A circuit breaker must not close once the panel's disconnector has been worked. The disconnector's linkage therefore pushes a slim upright part down onto the closing lever. Heights run from the top of its guide, in mm.

- Guide: bore 6, from 0 down to -46. Its lower end must stop the upward travel.
- Foot: a hexagon 17 across and 8 high, tapped M5 through, with its underside at -65 when raised. It is wider than the guide and moves down 10.5.
- Return spring: stands on the guide and presses up against a washer at 39. An M6 lock nut above the washer ends at 48 and must be adjustable by a few millimetres.
- Linkage: a tab sloping at 30 degrees, with a slot 6.4 wide round this part, presses on the nut. The slot's upper edge is at 54.
- Worst case: the foot is blocked while 50 N acts at 35 radius on the linkage's shaft, whose axis is 17 from this part.
- Dry air, 10,000 operations, 2,000 a year.

The part slides, is pushed from above and may be blocked below. I turn it from stainless bar and grind the sliding length to 5.9 mm for the 6 mm bore. Stainless needs no plating, which would use up some of that 0.1 mm of play.

It is 133.5 mm long and ends 15 mm above the tab, so it stays in the slot.

Bending decides its strength. Blocked, it carries 50 x 35 / 17 = 103 N. The sloping tab adds up to 103 x tan 30° = 59 N sideways, 48 mm above the guide: 59 x 48 / 20.2 = 140 MPa, which 304 bears.

The lower end is M5, thinner than the bore, so the pin drops in from above and the foot is screwed on afterwards. The pin's shoulder presses on the foot, which spares the thread. The upper 32 mm are threaded M6 and let the nut go 4 mm lower. A groove 5 mm in diameter takes a clip that stops against the guide's lower end.

The part in CadQuery (millimetres):

```python
"""Interlock pin. Its origin is the middle of the foot's underside, 65 below the top of the guide; Z points up."""

import cadquery as cq

TOP_Z = 435
ROD_D = 6
ROD_PLAY = 0.1  # in the guide's bore
LOCK_PIN_Z = 374
LOCK_PIN_TOP = 508
LOCK_THREAD_L = 32
LOCK_FOOT = (17, 8)
SLEEVE_FLANGE = (14, 4)
LOCK_GUIDE_L = 46
ROD_GROOVE = (5, 0.75)
LOCK_SPRING_Z = TOP_Z + SLEEVE_FLANGE[1]
LEAD_IN = 0.5
PITCHES = {3: 0.5, 4: 0.7, 5: 0.8, 6: 1, 8: 1.25, 10: 1.5, 12: 1.75, 16: 2, 20: 1.5, 42: 1.5}


def turned(points):
    """Revolves corners (radius, height) about the Z axis."""
    return cq.Workplane("XZ").polyline(points).close().revolve(360, (0, 0), (0, 1))


def groove(d, start, width):
    return cq.Workplane("XY", origin=(0, 0, start)).circle(d / 2 + 4).circle(d / 2).extrude(width)


def screw_end(d, shoulder, tip):
    """A threaded end pointing down, with its chamfer, and a relief at the shoulder."""
    r, pitch = d / 2, PITCHES[d]
    depth = round(0.7 * pitch, 1)
    neck = shoulder - pitch
    return turned([
        (0, shoulder),
        (r - depth, shoulder),
        (r - depth, neck),
        (r, neck - depth),
        (r, tip + depth),
        (r - depth, tip),
        (0, tip),
    ])


top = LOCK_PIN_TOP - LOCK_PIN_Z
foot = screw_end(5, LOCK_FOOT[1], LEAD_IN)  # M5 for the foot
rod = turned([
    (0, LOCK_FOOT[1]),
    ((ROD_D - ROD_PLAY) / 2, LOCK_FOOT[1]),
    ((ROD_D - ROD_PLAY) / 2, top - LOCK_THREAD_L),
    (ROD_D / 2, top - LOCK_THREAD_L),
    (ROD_D / 2, top - 0.7),
    (ROD_D / 2 - 0.7, top),
    (0, top),
])  # M6 above

result = rod.union(foot).cut(
    groove(ROD_GROOVE[0], LOCK_SPRING_Z - LOCK_GUIDE_L - ROD_GROOVE[1] - LOCK_PIN_Z, ROD_GROOVE[1])
)
```
